This shaft carries the drive of a robot's tool flange through the middle of the joint that bends the wrist. Datum is the wrist centre, and z runs toward the wrist's cover.

- Mitre gear: 25 mm bore, from z = -92 to its front face at -25.
- Another wheel turns round the shaft at its own speed. Its 32 mm bore ends at z = 132, and from there to 139 it holds a ball bearing with a 25 mm bore.
- Driven wheel: 25 mm bore, from 139 to 166.6.
- Ball bearing in the cover, 25 mm bore, from 167 to 174; it must slide on.

Gear and wheel are both keyed for a 25 mm shaft (8 x 7 x 25), with the keys centred at -62 and 153.

The shaft goes in from the cover's side, after the mitre gear. Torque peaks at 57 N m, limited by the drive, and reverses; speed is about 670 rpm. Grease all round. 300 a year.

Four pieces with 25 mm bores sit at the ends, and between them the shaft only has to pass a 32 mm hole. Bright bar of 28 mm in 42CrMo4 suits that: the middle stays as bought, with 2 mm of air round it, and only the ends are turned.

The change from 28 to 25 mm gives both shoulders. The one at -25 meets the mitre gear's front face. The one at 132 stops the first bearing, and then wheel and second bearing follow from the same side.

Fits differ by task. The first bearing's seat is 25.01 mm and holds its ring tight. Both ends are 24.98 mm, so gear, wheel and the cover's bearing slide on.

Two milled keyseats, 4 mm deep, carry the torque. At 57 N m each key bears with about 90 MPa. The plain 25 mm section sees 19 MPa in torsion, before the keyseats' notch effect.

The model, in CadQuery:

```python
"""Through shaft."""

import cadquery as cq

LEAD_IN = 0.5

KEY_WIDTH, KEY_HEIGHT, KEY_LENGTH, KEY_SUNK = 8, 7, 25, 4  # DIN 6885, by the shaft's diameter
TIGHT = 0.012


def key_plane(shaft, z):
    """The floor of a keyseat on +x of a shaft, with its middle at z."""
    return cq.Plane(origin=(shaft / 2 - KEY_SUNK, 0, z), xDir=(0, 0, 1), normal=(1, 0, 0))


B6805 = (25, 37, 7)
MITRE_END = 92
NOSE = 25
HAND_SHAFT = 25
TILT_WHEEL_END = 139
COVER_BEARING_Z = 167
THROUGH_KEYS = (-62, 153)

START = 4 - MITRE_END
COLLAR_DIAMETER = 28
COLLAR_END = TILT_WHEEL_END - B6805[2]
END = COVER_BEARING_Z + B6805[2]

shaft = (
    cq.Workplane("XY", origin=(0, 0, START))
    .circle((HAND_SHAFT - 0.02) / 2)
    .extrude(END - START)
    .faces("<Z or >Z")
    .edges()
    .chamfer(LEAD_IN)
)
collar = (
    cq.Workplane("XY", origin=(0, 0, -NOSE))
    .circle(COLLAR_DIAMETER / 2)
    .extrude(COLLAR_END + NOSE)
    .faces("<Z or >Z")
    .edges()
    .chamfer(LEAD_IN)
)
bearing_seat = (
    cq.Workplane("XY", origin=(0, 0, COLLAR_END))
    .circle((HAND_SHAFT + TIGHT) / 2)
    .extrude(TILT_WHEEL_END - COLLAR_END)
)
result = shaft.union(collar).union(bearing_seat)

for z in THROUGH_KEYS:
    keyseat = cq.Workplane(key_plane(HAND_SHAFT, z)).slot2D(KEY_LENGTH, KEY_WIDTH).extrude(KEY_HEIGHT)
    result = result.cut(keyseat)
```
